This is the fixed foot of a SCARA robot, 300 a year, for a dry hall. Datum: mounting face and shoulder axis, front at −x.

- Stand: four M12 bolts on a 170 mm square; 8 mm dowels at x −55, y ±93.
- Shoulder drive: a 194 mm flange, 16 thick, seated at height 280 with eight M6 on a 181 mm circle. Its motor hangs below, within 66 mm of the axis, down to height 116.
- Two rear plates, 104 × 86, six M4 each, centred at heights 80 (face at x 106) and 198 (face at x 156). Connectors, cells and a board reach inward through 82 × 68 mm.
- An M12 stop bolt, 110 mm in front of the axis, seated at 301. The turning arm passes at 304.
- A cable clip, M5 from below, at x −76, height 45.

The arm tilts the flange with up to 850 N·m and twists it with 358 N·m.

The base doesn't move, so I spend weight on stiffness: cast iron, sand cast, then milled. Tilting loads a bolt most when the arm points over the opposite corner of the foot, and even then with only 850 / (0.17 × √2) = 3.5 kN.

The column is a shell about 7 mm thick at front and sides, 200 mm across low down, swelling at the rear to carry the upper plate. The mould parts along the vertical middle plane, and the outside drafts away from it. One core forms the inside. It runs out through both ends and both rear windows, so it is held at four places.

A shelf, 18 mm thick with a 164 mm throat, carries the drive flange and lets the motor through. The 194 mm bore above it centres the flange.

The foot is 208 mm wide and up to 25 mm thick. A cross-shaped relief, 70 mm wide and 5 deep, leaves four corner pads. Bolts and dowels sit in those pads. The rear faces, flange seat and pads are the main milled surfaces.

The part in CadQuery (millimetres):

```python
"""Base."""

from math import acos, asin, atan2, cos, degrees, hypot, radians, sin, tan
import cadquery as cq

PITCH = {4: 0.7, 5: 0.8, 6: 1, 12: 1.75}
CLEAR = {12: 14}
LEAD_IN = 0.5
STOCK = 2.5  # on the machined faces of castings

J1_ADAPTER_D, J1_ADAPTER_PCD = 194, 181  # size 40 silk-hat unit, in grease
J1_LEVEL = 296
ADAPTER_T = 16
CLIP_FACE = 24
FOOT_HALF, FOOT_T, FOOT_R, FOOT_BOLTS, FOOT_SEAT, FOOT_SEAT_D = 104, 25, 19, 85, 21.5, 21
RELIEF_W = 70
RELIEF_H = 5
BASE_TOP, BASE_SHELF_T, BASE_THROAT = 301, 18, 164
COLUMN = [(-10, 100, 0, 108.5, 49, 10, 1.5), (110, 100, 0, 108.5, 49, 10, 1.5), (123, 100, 0, 109, 49, 11, 2), (133, 100, 0, 116, 47, 18, 4), (146, 100, 0, 148, 39, 49, 4),
          (158, 100.5, -0.5, 158.5, 37, 58, 2), (180, 101, -1, 158.5, 37, 58, 1.5), (238, 105.5, -4, 158.5, 37, 58, 1.5), (255, 107.5, -5.5, 151, 32, 63, 3),
          (268, 109.5, -6.5, 122, 14, 86, 5), (277, 111, -7, 108, 4, 102, 4), (289, 113, -8, 106, 3, 107, 2), (310, 117, -10, 108, 3, 111, 2)]
COLUMN_ROOM = [(-30, 93, 0, 93, 49, 10, 1.5), (110, 93, 0, 93, 49, 10, 1.5), (125, 93, 0, 94, 49, 11, 2), (138, 93, 0, 108, 46, 18, 4), (149, 93, 0, 135, 44, 39, 4),
               (160, 93.5, -0.5, 142, 43, 45, 2), (180, 94, -1, 142, 43, 45, 1.5), (238, 98.5, -4, 142, 43, 45, 1.5), (252, 100, -5, 137, 36, 52, 3), (264, 102, -6, 110, 12, 80, 5)]
PANEL_X, HATCH_X, LOFT_STEP = 106, 156, 9
PANEL_Z = 80
HATCH_Z = 198
PANEL_SIZE = (104, 86)
WINDOW_SIZE = (82, 68)
PANEL_SCREWS = [(-47, 30), (-47, -30), (47, 30), (47, -30), (-47, 0), (47, 0)]
STOP_RADIUS = 110
STOP_THREAD, BOSS_D, BASE_CLIP = (12, 15), 17, (-76, 0, 45)
BASE_SEAT, PANEL_TOP = J1_LEVEL - ADAPTER_T, PANEL_Z + PANEL_SIZE[1] / 2 + 3


def polar(r, angle, x=0, y=0):
    return x + r * cos(radians(angle)), y + r * sin(radians(angle))


def ring(pcd, count):
    return [polar(pcd / 2, 360 * k / count) for k in range(count)]


def turn(profile):
    """Revolves a profile of (radius, z) about the z axis."""
    return cq.Workplane("XZ").polyline(profile).close().revolve(360, (0, 0), (0, 1))


def drill(body, plane, points, *steps):
    """Holes into the face on the plane, each step a diameter and a depth."""
    for d, depth in steps:
        body = body.cut(cq.Workplane(plane).pushPoints(points).circle(d / 2).extrude(-depth))
    return body


def tapped(m, depth):
    """The steps of a blind tapped hole: its thread and its tap drill."""
    return (m, depth), (round(m - PITCH[m] + 0.001, 1), depth + 3 * PITCH[m])


def even(rows):
    """Rows at even steps along the back, on curves that pass through the given ones and never overshoot them."""
    steps = [hypot(b[0] - a[0], b[3] - a[3]) for a, b in zip(rows, rows[1:])]
    rates = [[(v - u) / h for u, v in zip(a, b)] for a, b, h in zip(rows, rows[1:], steps)]
    slopes = [rates[0], *([2 * p * q / (p + q) if p * q > 0 else 0 for p, q in zip(a, b)] for a, b in zip(rates, rates[1:])), rates[-1]]
    out, count = [], round(sum(steps) / LOFT_STEP)
    for i in range(count + 1):
        s, k = i * sum(steps) / count, 0
        while k < len(steps) - 1 and s > steps[k]:
            s, k = s - steps[k], k + 1
        t, h = s / steps[k], steps[k]
        out.append([(1 + 2 * t) * (1 - t) ** 2 * a + t * (1 - t) ** 2 * h * p + t * t * (3 - 2 * t) * b + t * t * (t - 1) * h * q for a, b, p, q in zip(rows[k], rows[k + 1], slopes[k], slopes[k + 1])])
    return out


def column_section(z, r, middle, back, side, corner, draft):
    """The column's round, a tangent flank, a round corner and half the back, and the same mirrored."""
    x = back - corner
    flank = degrees(atan2(side, x - middle) + acos((r - corner) / hypot(x - middle, side)))
    ridge = (x + (corner + side * sin(radians(draft))) / cos(radians(draft)), 0)
    p = [polar(r, angle, middle) for angle in (180, 142.5, 105, (105 + flank) / 2, flank)]
    p += [polar(corner, angle, x, side) for angle in (flank, (flank + draft) / 2, draft)]
    q = [(px, -py) for px, py in p]
    return (
        cq.Workplane("XY", origin=(0, 0, z))
        .moveTo(*p[0])
        .threePointArc(p[1], p[2])
        .threePointArc(p[3], p[4])
        .lineTo(*p[5])
        .threePointArc(p[6], p[7])
        .lineTo(*ridge)
        .lineTo(*q[7])
        .threePointArc(q[6], q[5])
        .lineTo(*q[4])
        .threePointArc(q[3], q[2])
        .threePointArc(q[1], p[0])
        .wire()
        .val()
    )


def column(rows):
    return cq.Workplane(obj=cq.Solid.makeLoft([column_section(*row) for row in even(rows)]))


def base_outside():
    lean = FOOT_HALF * tan(radians(1.1))
    plan = [(FOOT_HALF - lean, -FOOT_HALF), (FOOT_HALF, 0), (FOOT_HALF - lean, FOOT_HALF), (-FOOT_HALF, FOOT_HALF), (-FOOT_HALF - lean, 0), (-FOOT_HALF, -FOOT_HALF)]
    gabled = (
        cq.Workplane("YZ")
        .polyline([(-2 * FOOT_HALF, -4 * STOCK), (2 * FOOT_HALF, -4 * STOCK), (2 * FOOT_HALF, FOOT_T - 2 * lean), (0, FOOT_T), (-2 * FOOT_HALF, FOOT_T - 2 * lean)])
        .close()
        .extrude(200, both=True)
    )
    foot = (
        cq.Workplane("XY", origin=(0, 0, -2 * STOCK))
        .polyline(plan)
        .close()
        .extrude(FOOT_T + 2 * STOCK)
        .edges("|Z")
        .filter(lambda e: abs(e.Center().y) > 1)
        .fillet(FOOT_R)
        .intersect(gabled)
    )
    skirt = cq.Workplane("XY", origin=(0, 0, FOOT_T - 3)).circle(COLUMN[0][1] + 3.5).extrude(7, taper=32)
    return foot.union(column(COLUMN)).union(skirt)


def base_core():
    """The room inside the base, run out through both ends and both windows."""
    shelf = BASE_SEAT - BASE_SHELF_T
    core = (
        column(COLUMN_ROOM)
        .cut(cq.Workplane("XY", origin=(0, 0, shelf)).rect(500, 500).extrude(20))
        .faces(">Z")
        .edges()
        .fillet(4)
    )
    r, floor = J1_ADAPTER_D / 2 - STOCK, BASE_SEAT + STOCK
    core = core.union(turn([(0, shelf - 1), (BASE_THROAT / 2, shelf - 1), (BASE_THROAT / 2, floor), (r - 2, floor), (r, floor + 2), (r, BASE_TOP + 30), (0, BASE_TOP + 30)]))
    w, h = WINDOW_SIZE[0] / 2, WINDOW_SIZE[1] / 2
    for x, z in ((PANEL_X, PANEL_Z), (HATCH_X, HATCH_Z)):
        window = (
            cq.Workplane("YZ", origin=(60, 0, z))
            .polyline([(w, -h), (w, h), (0, h + 1), (-w, h), (-w, -h), (0, -h - 1)])
            .close()
            .extrude(x + 25 - 60)
            .edges("|X")
            .filter(lambda e: abs(e.Center().y) > 1)
            .fillet(5)
        )
        core = core.union(window)

    # two circles and their tangents, widening towards the wall
    r0, r1, length = BOSS_D / 2, BOSS_D / 2 + 3, 25
    angle = 90 - degrees(asin((r0 - r1) / length))
    boss = (
        cq.Workplane(cq.Plane(origin=(BASE_CLIP[0], BASE_CLIP[1], BASE_CLIP[2] - STOCK), xDir=(-1, 0, 0), normal=(0, 0, 1)))
        .moveTo(*polar(r0, angle))
        .threePointArc((-r0, 0), polar(r0, -angle))
        .lineTo(*polar(r1, -angle, length))
        .threePointArc((length + r1, 0), polar(r1, angle, length))
        .close()
        .extrude(16 + STOCK)
    )
    return core.cut(boss)


base = base_outside().cut(base_core())
base = base.intersect(cq.Workplane("XY", origin=(-200, 0, 0)).box(200 + HATCH_X, 400, BASE_TOP, centered=(False, True, False)))
base = base.cut(cq.Workplane("XY", origin=(PANEL_X, 0, 0)).box(10, 160, PANEL_TOP, centered=(False, True, False)))
for size in ((300, RELIEF_W), (RELIEF_W, 300)):
    base = base.cut(cq.Workplane("XY").rect(*size).extrude(RELIEF_H))

# A bore with a lead-in at its mouth.
seat_r = J1_ADAPTER_D / 2
base = base.cut(turn([(0, BASE_TOP), (seat_r + LEAD_IN, BASE_TOP), (seat_r, BASE_TOP - LEAD_IN), (seat_r, BASE_SEAT), (0, BASE_SEAT)]))

bolts = [(x, y) for x in (-FOOT_BOLTS, FOOT_BOLTS) for y in (FOOT_BOLTS, -FOOT_BOLTS)]
base = base.cut(cq.Workplane("XY", origin=(0, 0, FOOT_SEAT)).pushPoints(bolts).circle(FOOT_SEAT_D / 2).extrude(4))
base = base.cut(cq.Workplane("XY", origin=(BASE_CLIP[0], BASE_CLIP[1], BASE_CLIP[2] - STOCK)).circle(CLIP_FACE / 2).extrude(STOCK))

underside = cq.Plane(origin=(0, 0, 0), xDir=(1, 0, 0), normal=(0, 0, -1))
clip_face = cq.Plane(origin=BASE_CLIP, xDir=(1, 0, 0), normal=(0, 0, -1))
base = drill(base, underside, bolts, (CLEAR[12], FOOT_T))
base = drill(base, underside, [(-55, 93), (-55, -93)], (8, 10), (7.8, 11))
base = drill(base, cq.Plane.named("XY", (0, 0, BASE_SEAT)), ring(J1_ADAPTER_PCD, 8), *tapped(6, 11))
base = drill(base, cq.Plane.named("XY", (0, 0, BASE_TOP)), [(-STOP_RADIUS, 0)], *tapped(STOP_THREAD[0], STOP_THREAD[1] + 3))
base = drill(base, clip_face, [(0, 0)], *tapped(5, 9.5))
base = drill(base, cq.Plane.named("YZ", (PANEL_X, 0, PANEL_Z)), PANEL_SCREWS, *tapped(4, 8.5))
base = drill(base, cq.Plane.named("YZ", (HATCH_X, 0, HATCH_Z)), PANEL_SCREWS, *tapped(4, 8.5))

result = base
```
